This nut clamps ER11 collets in a grinding spindle that runs at up to 94,000 rpm amid abrasive dust.

Distances run back from the spindle's front face:
- ground pilot, 14.994 mm diameter, to 9.5
- thread M17 x 1, 9.5 to 17.4
- groove, 15.2 mm diameter, with an O-ring 15 x 2, 17.4 to 20
- neck, 18.5 mm diameter, from 20; spanner flats start at 22 and must stay free

The clamped collet stands 6.3 mm proud. Behind its front face come a 30° cone, 8.1 to 11 mm diameter over 2.5 mm, then a groove 9.5 mm in diameter and 2 wide.

The nut must:
- run true and balanced
- press on the cone, and pull the collet out when undone
- keep dust off the thread
- take an open spanner

Make 100 a year.

At 94,000 rpm a thread's play is too much, so a ground 15 mm bore centres the nut on the pilot with 0.006 mm clearance, and the thread only pulls. I turn it from 42CrMo4, blacken it, grind pilot and seat, and balance it.

A 30° seat presses the collet. Behind it, a lip with an 11.2 mm bore sits 0.5 mm off centre. On one side it reaches 0.4 mm behind the collet's 11 mm rim and draws it out; pushed sideways, the collet comes free.

The nut is 27 mm long, so it ends 20.7 mm behind the spindle's face, short of the flats. Its 18.6 mm skirt squeezes the O-ring and shuts out dust. At 20.5 mm diameter the rim runs at 101 m/s, about 80 MPa of hoop stress. Two flats, 17 mm across, take the spanner.

The part in CadQuery (millimetres):

```python
"""Collet nut. Z runs back from its own front face, which lies 6.3 mm ahead of the spindle's when a collet is clamped."""

import cadquery as cq

TIP_D = 15
NOSE_THREAD = 17
NECK_D = 18.5
COLLET_NUT_D, COLLET_NUT_L, COLLET_NUT_FRONT, COLLET_NUT_FLATS, COLLET_NUT_FLAT_L, SKIRT_BORE, SKIRT_Z = 20.5, 27, 19, 17, 6, NECK_D + 0.1, 23
COLLET_LIP, LIP_OFFSET, COLLET_LIP_Z, PILOT_END = 11.2, 0.5, (3.4, 4.3), 13
COLLET_NUT = [(COLLET_NUT_FRONT - 3, 0), (COLLET_NUT_FRONT, 1.5), (COLLET_NUT_FRONT, PILOT_END - 2), (COLLET_NUT_D, PILOT_END - 1), (COLLET_NUT_D, COLLET_NUT_L)]
COLLET_NUT_BORE = [(SKIRT_BORE + 0.6, COLLET_NUT_L), (SKIRT_BORE, COLLET_NUT_L - 0.8), (SKIRT_BORE, SKIRT_Z), (NOSE_THREAD, SKIRT_Z), (NOSE_THREAD, PILOT_END),
                   (TIP_D, PILOT_END), (TIP_D, COLLET_LIP_Z[1])]
COLLET_SEAT = [(10.4, 2), (8.1, 0)]  # the 30 degree cone of ER11
COLLET_NUT_RELIEF, COLLET_NUT_UNDERCUT = (NOSE_THREAD + 0.4, PILOT_END, PILOT_END + 2), (COLLET_LIP + 2 * LIP_OFFSET + 0.2, COLLET_SEAT[0][1], COLLET_LIP_Z[0])


def turned(corners):
    """Revolves what lies between an outline and the axis."""
    outline = [(0, corners[0][1])] + [(d / 2, z) for d, z in corners] + [(0, corners[-1][1])]
    return cq.Workplane("XZ").polyline(outline).close().revolve(360, (0, 0, 0), (0, 1, 0))


def rod(d, z0, z1, y=0):
    return cq.Workplane("XY", origin=(0, y, z0)).circle(d / 2).extrude(z1 - z0)


flats = (
    cq.Workplane("XY")
    .pushPoints([(side * (COLLET_NUT_FLATS + COLLET_NUT_D) / 2, 0) for side in (1, -1)])
    .rect(COLLET_NUT_D, 2 * COLLET_NUT_D)
    .extrude(COLLET_NUT_FLAT_L)
)

result = (
    turned(COLLET_NUT)
    .cut(turned(COLLET_NUT_BORE))
    .cut(turned(COLLET_SEAT))
    .cut(rod(COLLET_LIP, *COLLET_LIP_Z, y=LIP_OFFSET))
    .cut(rod(*COLLET_NUT_RELIEF))
    .cut(rod(*COLLET_NUT_UNDERCUT))
    .cut(flats)
)
```
